This plate is the floor of a bench centrifuge; 200 a year. Positions are (x from centreline, y from front), in mm.

- Covers standing on it: 328 x 457 outside, corners cut 56 x 80 and rounded 25.
- Guard ring round (0, 168): 306 outside, 4 thick, radius up to 2.5 out. Its rim sits 3 below the floor in poured silicone. A thrown bucket hits it with 300 J. Spills of 400 mL and ethanol must stay inside.
- M6-threaded, above: pillars (±151, 90), (±151, 376), (±155, 217); door posts (±116, 29), (±122, 48).
- M6-threaded, below: stand (±140, 76), (±140, 350).
- M3-threaded, above: door frame (±95.25, 19); supply (47, 374), (102, 374).
- M4 clearance holes, above: rear panel (±55, 438.5); amplifier (-72 ±50, 374 ±38); earth (0, 345).
- A lead passes at (-84, 424).

Everything else weighs 22 of the 30 kg allowed.

The mass limit settles the material. The plate has about 1.1 million mm³, so it weighs 3 kg in 6061 aluminium. Steel would weigh 8.6 kg and bring the machine to 30.6 kg. It is milled and anodised. The coat insulates, so the land round the earth screw, 10 mm across, its thread and the M6 countersinks are masked and stay bare: the deck, top plate and covers take their earth from this plate through the pillars and their screws.

A round groove from 293 to 311 mm diameter takes the ring. It is 9 mm wide for a 4 mm wall, so the ring fits with its radius 2.5 mm out either way, and silicone fills the gap inside it. The groove's outer wall also stops the rim if a bucket strikes the ring. Every screw hole and the 10 mm lead hole lie outside the groove, so the chamber floor has no opening for a spill.

The plate is 8 mm thick. That leaves 5 mm under the 3 mm groove, and 4.3 mm under the 3.7 mm countersinks of the M6 screws. The rear panel, amplifier and earth screw into M4 threads cut right through.

The model, in FreeCAD:

```python
"""Centrifuge base."""

import FreeCAD as App
import Part
from FreeCAD import Vector

UP, DOWN = Vector(0, 0, 1), Vector(0, 0, -1)
SIDES = (1, -1)
HALF, DEPTH, FACE, CORNER, CORNER_R = 164, 457, 108, 80, 25
PLINTH = 42
PLATE = 8
SKIN = 1.5
FLOOR = PLINTH + PLATE
BODY = [(FACE, 0), (HALF, CORNER), (HALF, DEPTH - CORNER), (FACE, DEPTH)]
WINDOW_X = 83
PILLAR = 12
PILLAR_AT = [(151, 90), (151, 376)]
DECK_PILLAR_AT = [(HALF - 2 * SKIN - PILLAR / 2, 217)]
POST_AT = [(140, 76), (140, 350)]
PANEL_T = 3
PANEL_Y = DEPTH - SKIN - PANEL_T
AXIS_Y = 168
GUARD_R = 153
GUARD_T = 4
GROOVE = 3
GROOVE_PLAY = 2.5
OPENING = WINDOW_X + 1
FRAME_Y, FRAME_X = (16, 22), 106.5
JAMB_AT = [(116, 29), (122, 48)]
SUPPLY_AT, AMP_AT, EARTH_AT = (76, 374), (-72, 374), (0, 345)
SUPPLY_HOLES, PASSAGE_AT = [-29, 26], (-84, 424, FLOOR)


def both(points):
    return [(s * p[0], *p[1:]) for s in SIDES for p in points]


def whole(half):
    """An outline from its right half."""
    return half + [(-p[0], *p[1:]) for p in half[::-1]]


def at_z(points, z):
    return [(x, y, z) for x, y in points]


# screw diameter, length, direction the head faces, seats
FIX = {
    "mount": (6, 30, UP, at_z(both(POST_AT), FLOOR)),
    "pillar": (6, 20, DOWN, at_z(both(PILLAR_AT + DECK_PILLAR_AT + JAMB_AT), PLINTH)),
    "frame foot": (3, 16, DOWN, both([((OPENING + FRAME_X) / 2, sum(FRAME_Y) / 2, PLINTH)])),
    "panel": (4, 10, UP, both([(55, PANEL_Y - 14, FLOOR + PANEL_T)])),
    "supply": (3, 12, DOWN, [(SUPPLY_AT[0] + x, SUPPLY_AT[1], PLINTH) for x in SUPPLY_HOLES]),
    "amplifier": (4, 10, UP, [(AMP_AT[0] + a * 50, AMP_AT[1] + b * 38, FLOOR + 3) for a in SIDES for b in SIDES]),
    "earth": (4, 8, UP, [(*EARTH_AT, FLOOR + 0.8)]),
}
CLEARANCE = {3: 3.4, 6: 6.6}


def holes(shape, points, way, d, depth):
    for p in points:
        shape = shape.cut(Part.makeCylinder(d / 2, depth, Vector(*p), way))
    return shape


def countersinks(shape, seats, way, d):
    for p in seats:
        shape = shape.cut(Part.makeCone(1.12 * d, d / 2, 0.62 * d, Vector(*p), way))
    return shape


def cleared(shape, *names):
    """Clearance holes, countersunk for flat heads."""
    for name in names:
        d, length, way, seats = FIX[name]
        shape = holes(shape, seats, way * -1, CLEARANCE[d], length)
        shape = countersinks(shape, seats, way * -1, d)
    return shape


def tapped(shape, *names, beyond=2.5):
    for name in names:
        d, length, way, seats = FIX[name]
        shape = holes(shape, seats, way * -1, d, length + beyond)
    return shape


corners = [Vector(x, y, PLINTH) for x, y in whole(BODY)]
base = Part.Face(Part.makePolygon(corners + corners[:1])).extrude(Vector(0, 0, PLATE))
base = base.makeFillet(CORNER_R, [e for e in base.Edges if e.BoundBox.ZLength > PLATE / 2])

# takes the guard as it comes off the rolls
groove_at = Vector(0, AXIS_Y, FLOOR - GROOVE)
groove = Part.makeCylinder(GUARD_R + GROOVE_PLAY, GROOVE, groove_at)
groove = groove.cut(Part.makeCylinder(GUARD_R - GUARD_T - GROOVE_PLAY, GROOVE, groove_at))
base = base.cut(groove)

base = holes(base, [PASSAGE_AT], DOWN, 10, PLATE)  # for the interlock lead to the loader
base = cleared(base, "mount", "pillar", "frame foot", "supply")
base = tapped(base, "panel", "amplifier", "earth")

result = base
Part.show(result)
```
